Front half of an upright buffer chamber, 4,000 a year. Datum: the gel holder's landing, y up, x from the middle, z forward from the joint; mm.

- Holder: 120 wide, down to y -134; 8 to this side at its rails, which lie outside x ±51, and 6.1 between them. Its key, 2.6 wide, reaches z 10 above y -29. Gas rises here.
- Electrode 92 x 82 x 0.8, centred at y -76, inner face z 7. M5 stud with collar 12 x 1.5 and 1.5 O-ring.
- Collar from above: 125 x 20 overall, to y -16; gasket on a rim at y -12, out to z 20.5.
- Rear half: screws 2.9 at x ±72.5, y -22, -56, -90, -124; (±60, -144.5); (±20, -148.5). Seal: 2 mm cord.
- M4 standoffs at (±62, z 26), washer tops y -135.2.
- Reed sensor on z 18, screws at (-41, -28), (-27, -28).
- Loom anchor near (-82, -39).

Salty buffer to 60 °C, draining to x 0, y -141.5.

Buffer at 60 °C and a long flat joint call for a stiff plastic that doesn't corrode, so I mould this tray in PP with 30% glass, with 3 mm walls.

Inside it is 122 wide and 8.5 deep, which leaves the holder 0.5 mm in front. The floor falls 6 mm to the middle. A chimney 8 mm wide takes the holder's key and lets gas up.

The electrode rests on four pips, 0.7 mm off the wall, so rinse water passes behind it. Two more under its lower edge keep it from turning. The stud's O-ring sits in a seat 1.2 deep, a squeeze of 20%.

The joint has a groove 2.7 wide and 1.5 deep, which squeezes the cord by a quarter. Twelve bosses with pilot holes take the screws directly.

The feet have slots 4.5 wide for the M4 screws. They open along the mould's pull, so they need no side cores. Gussets brace the feet.

The part in build123d (millimetres):

```python
"""Chamber front. Its chimney takes the cassette's key and the anode's gas."""

from math import copysign
from build123d import *

WALL = 3
DRAFT = 1
COLLAR_T = 1.5
COLLAR_H = 16
SLOT = (122, 17)
STACK_Y, STACK_ROOM = -76, (92, 82)  # for an 80 x 90 membrane
TANK_FLOOR, TANK_SUMP, TANK_MOUTH, TANK_Z, FLANGE_X, FLANGE_T, MOUTH_Z = -135.5, -141.5, -12, SLOT[1] / 2, 77, 4, 20.5
CHIMNEY_W = 8
HEAD_FLOOR = -36.5
HEAD_Z = 15.3
CORD_X = 67.3
CORD_GROOVE = (2.7, 1.5)
JOINT_BOSS_Z = 10
JOINT_SCREWS = [(s * x, y) for x, y in (*((72.5, -22 - 34 * k) for k in range(4)), (60, -144.5), (20, -148.5)) for s in (-1, 1)]
TANK_FOOT = -135.2
FOOT_X = 62
FOOT_Z = 26
FOOT_T = 3
BOSS_Z = 14.5
REED_Z = 18
LUG_AT = (-82, -39)
REED_SCREWS = [(-41, -28), (-27, -28)]
ELECTRODE = (*STACK_ROOM, 0.8)
ELECTRODE_Z = 7
STUD_D = 5
STUD_COLLAR = (12, 1.5)
SEAT_Z = ELECTRODE_Z + ELECTRODE[2] + STUD_COLLAR[1]
RING_SEAT = 1.2
FRONT = Plane.XZ
CUT = Mode.SUBTRACT


def both(points):
    """The right half of an outline with its mirror image."""
    return points + [(-p[0], *p[1:]) for p in reversed(points) if p[0]]


def outline(points, radius=0, grow=0):
    """A polygon with round corners, grown all round; a third number is that corner's own radius."""
    corners = [Vector(p[:2]) for p in points]
    ways = [(b - a).normalized() for a, b in zip(corners, corners[1:] + corners)]
    grow *= copysign(1, sum(a.cross(b).Z for a, b in zip(corners, corners[1:] + corners)))
    turns = list(zip(ways[-1:] + ways, ways))
    corners = [c + (a + b).cross(Vector(0, 0, grow)) / (1 + a.dot(b)) for c, (a, b) in zip(corners, turns)]
    with BuildSketch() as s:
        Polygon(*corners, align=None)
        for p, corner, (a, b) in zip(points, corners, turns):
            if r := (*p, radius)[2]:
                fillet(s.vertices().sort_by_distance(corner)[0], r + grow * copysign(1, a.cross(b).Z))
    return s.sketch


def rect(x0, x1, y0, y1, radius=0):
    return outline([(x0, y0), (x1, y0), (x1, y1), (x0, y1)], radius)


def pad(width, height, radius=0, at=(0, 0)):
    return rect(at[0] - width / 2, at[0] + width / 2, at[1] - height / 2, at[1] + height / 2, radius)


def prism(sketch, start, end, plane=Plane.XY, taper=0):
    with BuildPart() as p:
        with BuildSketch(plane.offset(start)):
            add(sketch)
        extrude(amount=end - start, taper=taper)
    return p.part


def dots(points, d):
    with BuildSketch() as s:
        with Locations(*points):
            Circle(d / 2)
    return s.sketch


def pegs(points, d, start, end, plane=Plane.XY, taper=0):
    """Round bosses or holes, d across at their start."""
    return prism(dots(points, d), start, end, plane, taper)


def tank_outline(half, drop, radius, top=10):
    """Upright sides, and a floor that falls to the drain in the middle."""
    floor = TANK_SUMP + (TANK_FLOOR - TANK_SUMP) * half / (SLOT[0] / 2) - drop
    return [(-half, top), (-half, floor, radius), (0, TANK_SUMP - drop), (half, floor, radius), (half, top)]


def tank(head_w, wall):
    """The room for the cassette, a flared socket for the deck's collar, and a head space for gas and froth; grown by a wall."""
    half, step = SLOT[0] / 2, -COLLAR_H - 1
    flare = lambda size, play, lead: [(size - 1, step - 3), (size + COLLAR_T + play, step), (size + COLLAR_T + play, TANK_MOUTH - 2),
                                      (size + COLLAR_T + play + lead, TANK_MOUTH + 0.5), (size + COLLAR_T + play + lead, 10)]
    socket = both(flare(half, 1.1, 1.2)), [(y, z) for z, y in both(flare(TANK_Z, 0.2, 2.5))]
    head = both([(head_w / 2, HEAD_FLOOR - 8), (head_w / 2, 10)]), [(HEAD_FLOOR - 6, 0), (HEAD_FLOOR, HEAD_Z), (10, HEAD_Z), (10, 0)]
    with BuildPart() as p:
        add(prism(outline(tank_outline(half, 0, 1), grow=wall), 0, TANK_Z + wall, taper=DRAFT))
        for face, side in (socket, head):
            add(prism(outline(face, grow=wall), 0, MOUTH_Z, taper=DRAFT) & prism(outline(side, grow=wall), -FLANGE_X, FLANGE_X, Plane.YZ))
    return p.part


def chamber_half(head_w):
    """A tray with joint flange, mouth flange and two braced feet. Pips hold the electrode square and off the wall, so the rinse passes behind it."""
    sole, keel = TANK_FOOT + 0.8, JOINT_SCREWS[-1][1] - 4
    gusset = prism(outline([(sole, 0), (sole + 16, 0), (sole + 16, 10), (sole + 2, FOOT_Z + 3), (sole + 0.3, FOOT_Z + 3)]), -2, 2, Plane.YZ)
    gusset &= prism(pad(2.4, 40, at=(0, sole)), 0, FOOT_Z + 4, taper=0.5)
    pips = lambda y: [(s * (ELECTRODE[0] / 2 - 8), STACK_Y + y) for s in (-1, 1)]
    with BuildPart() as p:
        add(tank(head_w, WALL))
        split(bisect_by=FRONT.offset(1 - TANK_MOUTH))
        add([prism(rect(-FLANGE_X, FLANGE_X, keel, TANK_MOUTH - 1, 2) & outline(tank_outline(FLANGE_X, 13.5, 8)), 0, FLANGE_T, taper=DRAFT),
             prism(rect(0.5 - FLANGE_X, FLANGE_X - 0.5, TANK_MOUTH - WALL, TANK_MOUTH), 0, MOUTH_Z, taper=0.5),
             *(prism(pad(12, FOOT_T + 0.4, at=(s * FOOT_X, TANK_FOOT + FOOT_T / 2)), 0, FOOT_Z + 5, taper=0.5) for s in (-1, 1)),
             *(Pos(X=s * (FOOT_X - 5.8)) * gusset for s in (-1, 1)),
             pegs([(0, STACK_Y)], 13, TANK_Z, BOSS_Z, taper=DRAFT)])
        add([tank(head_w, 0), *(prism(rect(s * FOOT_X - 2.25, s * FOOT_X + 2.25, FOOT_Z - 2.25, FOOT_Z + 9, 2), -TANK_FOOT - 7, 1 - TANK_FOOT, FRONT) for s in (-1, 1))], mode=CUT)
        for d, depth in ((STUD_D + 0.2, BOSS_Z), (8.8, SEAT_Z + RING_SEAT), (STUD_COLLAR[0] + 0.4, SEAT_Z)):
            add(pegs([(0, STACK_Y)], d, 0, depth), mode=CUT)
        add([pegs(pips(-30) + pips(30), 3, TANK_Z, ELECTRODE_Z + ELECTRODE[2]), pegs(pips(-ELECTRODE[1] / 2 - 1.8), 3, TANK_Z, ELECTRODE_Z)])
    return p.part


def cord_path(top):
    """The U of the seal between the halves."""
    with BuildLine() as path:
        FilletPolyline(*[at[:2] for at in tank_outline(CORD_X, 3.5, 0, top)], radius=7)
    return path.wire()


with BuildPart() as p:
    add([chamber_half(CHIMNEY_W), pegs(JOINT_SCREWS, 6.4, 1, JOINT_BOSS_Z, taper=DRAFT), pegs(REED_SCREWS, 6, TANK_Z + 1, REED_Z, taper=0.5)])
    add([pegs(JOINT_SCREWS, 2.45, 0, JOINT_BOSS_Z, taper=0.5), pegs(REED_SCREWS, 2.4, REED_Z - 7.2, REED_Z)], mode=CUT)
    with BuildSketch():
        trace(cord_path(0), CORD_GROOVE[0])
    extrude(amount=CORD_GROOVE[1], mode=CUT)
    add(prism(pad(14, 16, 2, LUG_AT) - pad(3, 7, 1, LUG_AT), 0, WALL))  # eye for a cable tie

result = p.part
```
